The top ends of a pendant's two curved frame tubes are open, and need an ornament that closes them. The tube there is vertical, 15 mm outside and 13 mm inside, cut square. Take its end as datum: 13 mm below it a cross peg from the neighbouring hub begins to enter the tube, and this must stay clear.

Posts elsewhere on the frame end in a ball on a narrow neck, and this should belong with them. There is no load beyond a duster or a hand. The frame is mild steel; it is brazed by torch, then polished and brass-plated in one piece with this part in place. Above the tube there is free space. That makes 3,000 pieces a year.

Plated together with a mild steel frame, the ornament should be mild steel too, so that it takes the same polish and colour. It is turned from bar in one chucking.

A peg 12.75 mm across and 6 mm long goes into the tube. The 0.25 mm of play suits a tube's raw bore, which then needs no machining, and leaves a gap for the braze. The peg ends 7 mm above the cross peg.

A 15 mm collar, as wide as the tube, covers the joint. Above it the outline draws in through a cove to a neck of 8.8 mm and swells to a 15 mm ball, which ends 19.5 mm above the tube. Ball and tube share one diameter, so the ornament reads as the tube's own end. The cove is rounded, with no sharp groove, so a polishing wheel can reach into it.

CAD program (FreeCAD, mm):

```python
"""Arm ball."""

import math

import FreeCAD as App
import Part
from FreeCAD import Vector

TUBE_GAP = 0.25
ARM_D = 15
ARM_WALL = 1
ARM_PEG = (ARM_D - 2 * ARM_WALL - TUBE_GAP) / 2


def radius_arc(start, end, radius):
    """Minor arc in the XZ plane, bulging left of start-end for a positive radius."""
    chord = end - start
    sagitta = abs(radius) - math.sqrt(radius**2 - (chord.Length / 2) ** 2)
    left = Vector(-chord.z, 0, chord.x).normalize()
    middle = (start + end) * 0.5 + left * math.copysign(sagitta, radius)
    return Part.Arc(start, middle, end).toShape()


outline = Part.makePolygon([
    Vector(0, 0, 19.5),
    Vector(0, 0, -6),
    Vector(ARM_PEG, 0, -6),
    Vector(ARM_PEG, 0, 0),
    Vector(7.5, 0, 0),
    Vector(7.5, 0, 2),
])

profile = Part.Wire(outline.Edges + [
    radius_arc(Vector(7.5, 0, 2), Vector(6.5, 0, 3), -1),
    Part.LineSegment(Vector(6.5, 0, 3), Vector(6, 0, 3)).toShape(),
    radius_arc(Vector(6, 0, 3), Vector(5, 0, 6.4), 2),
    radius_arc(Vector(5, 0, 6.4), Vector(7.5, 0, 12), -7.5),
    radius_arc(Vector(7.5, 0, 12), Vector(0, 0, 19.5), -7.5),
])

ball = Part.Face(profile).revolve(Vector(0, 0, 0), Vector(0, 0, 1), 360)

result = ball
Part.show(result)
```
